- Top of the upright aluminium cover round a servo motor and its mains-voltage plugs.
- Datum: the middle of the cover's open top edge, z = 0.
- The cover's tube is 116 × 124 mm outside (x × y), with 3 mm walls and corners of 7 mm outside and 4 mm inside.
- The two walls that face ±y each have one M4 thread right through at z −20: at x +26 in the +y wall, at x −26 in the −y wall. The M4 screws end 5 mm inside the wall.
- The motor's top is 2.5 mm below the edge. It is 60 mm square, near the middle.
- It must not come off without a tool, and no screw should show from above.
- Warm air from the motor; knocks; things get put on top.
- Flame-retardant. 600 a year, with a mould that simply opens and shuts.

V0 grade ABS answers the fire demand next to mains-voltage plugs, and moulding gives plate, lips and tabs in one piece.

The plate is 3 mm thick and as large as the tube, with its upper edge rounded 1.5 mm. Lips 3 mm deep stand 0.6 mm inside the walls and centre it. They run near the walls only, so they miss the motor.

Two tabs, 18 mm wide and 2 mm thick, hang 27 mm down, one inside each threaded wall. The M4 screws thread through the aluminium, and their ends pass through 4.5 mm holes in the tabs. They reach 5 mm in, past the 0.6 mm gap and the tab. The plastic thus carries no thread and nothing shows on top.

Moulded side holes would need moving cores, so the tabs are drilled in a jig afterwards. Plate and lips have 2° of draft. The long tabs have 0.5°, as more would thin their ends too much.

The part in FreeCAD (millimetres):

```python
"""Lid."""

import math

import FreeCAD as App
import Part
from FreeCAD import Vector

SIDES = (-1, 1)
CLEAR = {2: 2.4, 3: 3.4, 4: 4.5, 5: 5.5, 6: 6.6}  # clearance holes
DRAFT = 2
TOWER_L, TOWER_W, TOWER_TOP, TOWER_R = 116, 124, 272, 7
TOWER_WALL = 3
LID_T, LID_EDGE = 3, 1.5
LID_SCREW_X, LID_SCREW_Z = 26, 249
LID_SCREWS = [(s * LID_SCREW_X, s) for s in SIDES]  # along, and which wall
LID_LIP_T, LID_LIP_H, LID_LIP_GAP, LID_LIP_SHORT = 1.6, 3, 0.6, 14
LID_TAB_W, LID_TAB_T, LID_TAB_H, LID_TAB_DRAFT = 18, 2, 27, 0.5  # the screws' ends pass through these tabs


def rounded_rectangle(length, width, radius, x, y, z):
    """A wire centred on (x, y), level at z."""
    dx, dy = length / 2 - radius, width / 2 - radius
    corners = [(dx, dy), (-dx, dy), (-dx, -dy), (dx, -dy)]
    arcs = [
        Part.makeCircle(radius, Vector(x + cx, y + cy, z), Vector(0, 0, 1), 90 * i, 90 * (i + 1))
        for i, (cx, cy) in enumerate(corners)
    ]
    edges = []
    for i, arc in enumerate(arcs):
        following = arcs[(i + 1) % 4]
        start = arc.valueAt(arc.LastParameter)
        end = following.valueAt(following.FirstParameter)
        edges += [arc, Part.makeLine(start, end)]
    return Part.Wire(edges)


def drafted(length, width, radius, height, draft, x=0, y=0):
    """A rounded block from z = 0 to height, up or down, that narrows away from z = 0."""
    inset = abs(height) * math.tan(math.radians(draft))
    root = rounded_rectangle(length, width, radius, x, y, 0)
    tip = rounded_rectangle(length - 2 * inset, width - 2 * inset, radius - inset, x, y, height)
    return Part.makeLoft([root, tip], True, True)


LID_TAB_Y, LID_HOLE_Z = TOWER_W / 2 - TOWER_WALL - LID_LIP_GAP, LID_SCREW_Z - TOWER_TOP + LID_T


def lid_moulding():
    inset = TOWER_WALL + LID_LIP_GAP + LID_LIP_T / 2
    lid = drafted(TOWER_L, TOWER_W, TOWER_R, LID_T, DRAFT)
    lid = lid.makeFillet(LID_EDGE, [e for e in lid.Edges if e.CenterOfMass.z > LID_T - 0.01])

    # lips that centre it in the motor cover
    hanging = [
        drafted(LID_LIP_T, TOWER_W - 2 * LID_LIP_SHORT, 0.5, -LID_LIP_H, DRAFT, s * (TOWER_L / 2 - inset), 0)
        for s in SIDES
    ]
    for x, s in LID_SCREWS:
        lip_l = TOWER_L - 2 * (LID_LIP_SHORT + LID_SCREW_X)
        hanging.append(drafted(lip_l, LID_LIP_T, 0.5, -LID_LIP_H, DRAFT, -x, s * (TOWER_W / 2 - inset)))

    for x, s in LID_SCREWS:
        tab_y = s * (LID_TAB_Y - LID_TAB_T / 2)
        hanging.append(drafted(LID_TAB_W, LID_TAB_T, 0.6, -LID_TAB_H, LID_TAB_DRAFT, x, tab_y))

    lid = lid.multiFuse(hanging).removeSplitter()
    underside = max(lid.Faces, key=lambda f: f.Area)
    outline = underside.OuterWire
    roots = [e for w in underside.Wires if not w.isSame(outline) for e in w.Edges]
    return lid.makeFillet(LID_LIP_GAP, roots)


lid = lid_moulding()
for x, s in LID_SCREWS:
    lid = lid.cut(
        Part.makeCylinder(CLEAR[4] / 2, LID_TAB_T, Vector(x, s * LID_TAB_Y, LID_HOLE_Z), Vector(0, -s, 0))
    )

result = lid
Part.show(result)
```
